The shaft takes torque from a keyed pulley and drives a carriage through an AT5 belt, 100 mm per turn. Stations are measured from the belt's middle.

- Belt: 45 mm wide with 1 mm of play each side; 900 N peak.
- Bearings 6003 (17 x 35 x 10): from -36.8 to -26.8 and from 29 to 39. A 17 x 1 circlip holds the first.
- Loose spacers, 3.3 and 5.5 mm long, fill the gaps between the belt's toothed face and the bearings, and need a shoulder.
- Pulley: 16 mm bore, from 39 to 78, pressed on and keyed (5 x 5 x 32, centred at 58.5). An M5 screw and washer clamp its hub. Its belt pulls at 68.5 with 390 N at peak.
- Torque 14.3 N m peak, 1,800 rpm.
- A cover's floor stands at -41. All passes through a 35 mm bore.
- 300 a year.

100 mm a turn at 5 mm pitch means 20 teeth, with a root radius of only 14.1 mm. A separate pulley on a 17 mm shaft would keep 3.3 mm over its keyway, so the teeth are hobbed on the shaft itself. Their 47 mm face gives the belt its play, and its ends are the shoulders for the spacers.

C45 is turned from both ends, then the journals and stub are ground in one holding so that they run true. That takes a centre at each end. A plain tapped hole would bear on the grinder's centre only with the edge of its thread, so its mouth has a 60-degree countersink, 8 mm wide; it is 2.6 mm deep and leaves 10.4 mm of thread. The journals are 17.01 mm for a light press in the bearings, and the stub is 16.03 mm for the pulley.

The keyway is the weakest place. Counted as a 13 mm round, it sees 33 MPa of torsion at peak, and the pulley's belt, 26 mm beyond the slot's inner end, adds 390 x 26 / 216 = 47 MPa of bending. The stub ends 0.5 mm inside the hub, so the washer clamps the pulley and not the shaft. The end is tapped M5, 13 mm deep.

The part in CadQuery (millimetres):

```python
"""Drive shaft. The main belt's pulley is cut on the shaft itself."""

from math import pi, radians, tan
import cadquery as cq

PITCH = 5
CORD = 0.61
TOOTH_H, TOOTH_TIP, FLANK = 1.2, 2.5, 25
MODULE, TOOTH_BASE = PITCH / pi, TOOTH_TIP + 2 * TOOTH_H * tan(radians(FLANK))
DRIVE_TEETH = 20
MAIN_W = 45
SIDE_PLAY = 1
MAIN_FACE = MAIN_W + 2 * SIDE_PLAY
LARGE_HUB = 39
LEAD_IN, CENTRE_D, END_PLAY = 0.5, 3, 0.2
TAP_CENTRE_D = 8  # the 60-degree centre in the mouth of the tapped hole
CLIP_GROOVE = 1.1
CLIP_END = 2.5
SHAFT_GROOVE_D = 16.2
BLOCK_W = 78
CAP_SPIGOT = 2
JOURNAL_D, STUB_D, STUB_PRESS = 17.01, 16, 0.03  # journals 17 k6, stub 16 r6
KEY = (5, 3, 2.3)
STUB_KEY_L = 32
THREAD = {3: 0.5, 4: 0.7, 5: 0.8, 6: 1}  # pitches
UP = (0, 0, 1)
PLUS_X = (1, 0, 0)

NEAR_BEARING_Y = CAP_SPIGOT + END_PLAY - BLOCK_W / 2
HUB_Y = BLOCK_W / 2
SHAFT_START, STUB_Y, SHAFT_END = NEAR_BEARING_Y - CLIP_END, HUB_Y - 0.5, HUB_Y + LARGE_HUB - 0.5
STUB_KEY_Y = HUB_Y + LARGE_HUB / 2
SHAFT_TAP_D, SHAFT_TAP_DEPTH = 5, 13


def centre_hole(z):
    return [(0, z + CENTRE_D / 2 / tan(radians(30))), (CENTRE_D / 2, z)]


def tip_radius(teeth):
    return teeth * MODULE / 2 - CORD


def belt_grooves(teeth, face):
    """Grooves for an AT5 belt, the first on +x."""
    tip = tip_radius(teeth)
    side = [(tip - TOOTH_H, TOOTH_TIP / 2), (tip, TOOTH_BASE / 2), (tip + 1, TOOTH_BASE / 2)]
    groove = (
        cq.Workplane("XY")
        .polyline([(x, -y) for x, y in side] + side[::-1])
        .close()
        .extrude(face / 2, both=True)
        .val()
    )
    return cq.Workplane("XY").polarArray(0, 0, 360, teeth).eachpoint(lambda loc: groove.moved(loc))


def shaft_profile():
    journal, tip, stub, c = JOURNAL_D / 2, tip_radius(DRIVE_TEETH), (STUB_D + STUB_PRESS) / 2, LEAD_IN
    groove, face = NEAR_BEARING_Y - CLIP_GROOVE, MAIN_FACE / 2
    return [*centre_hole(SHAFT_START), (journal - c, SHAFT_START), (journal, SHAFT_START + c), (journal, groove), (SHAFT_GROOVE_D / 2, groove),
            (SHAFT_GROOVE_D / 2, NEAR_BEARING_Y), (journal, NEAR_BEARING_Y), (journal, -face), (tip, -face), (tip, face), (journal, face),
            (journal, STUB_Y - c), (stub, STUB_Y), (stub, SHAFT_END - 2 * c), (stub - c, SHAFT_END),
            (TAP_CENTRE_D / 2, SHAFT_END), (0, SHAFT_END - TAP_CENTRE_D / 2 / tan(radians(30)))]


def keyway(d, at, length, key):
    plane = cq.Plane(origin=(d / 2 - key[1], 0, at), xDir=UP, normal=PLUS_X)
    return cq.Workplane(plane).slot2D(length, key[0]).extrude(key[0])


shaft = (
    cq.Workplane("XZ")
    .polyline(shaft_profile())
    .close()
    .revolve(360, (0, 0), (0, 1))
    .cut(belt_grooves(DRIVE_TEETH, MAIN_FACE))
    .cut(keyway(STUB_D, STUB_KEY_Y, STUB_KEY_L, KEY))
)

pitch = THREAD[SHAFT_TAP_D]
shaft = (
    shaft.faces(">Z").workplane(origin=(0, 0, SHAFT_END))
    .hole(SHAFT_TAP_D, SHAFT_TAP_DEPTH)
    .faces(">Z").workplane(origin=(0, 0, SHAFT_END))
    .hole(SHAFT_TAP_D - pitch, SHAFT_TAP_DEPTH + 2 * pitch)
)

result = shaft
```
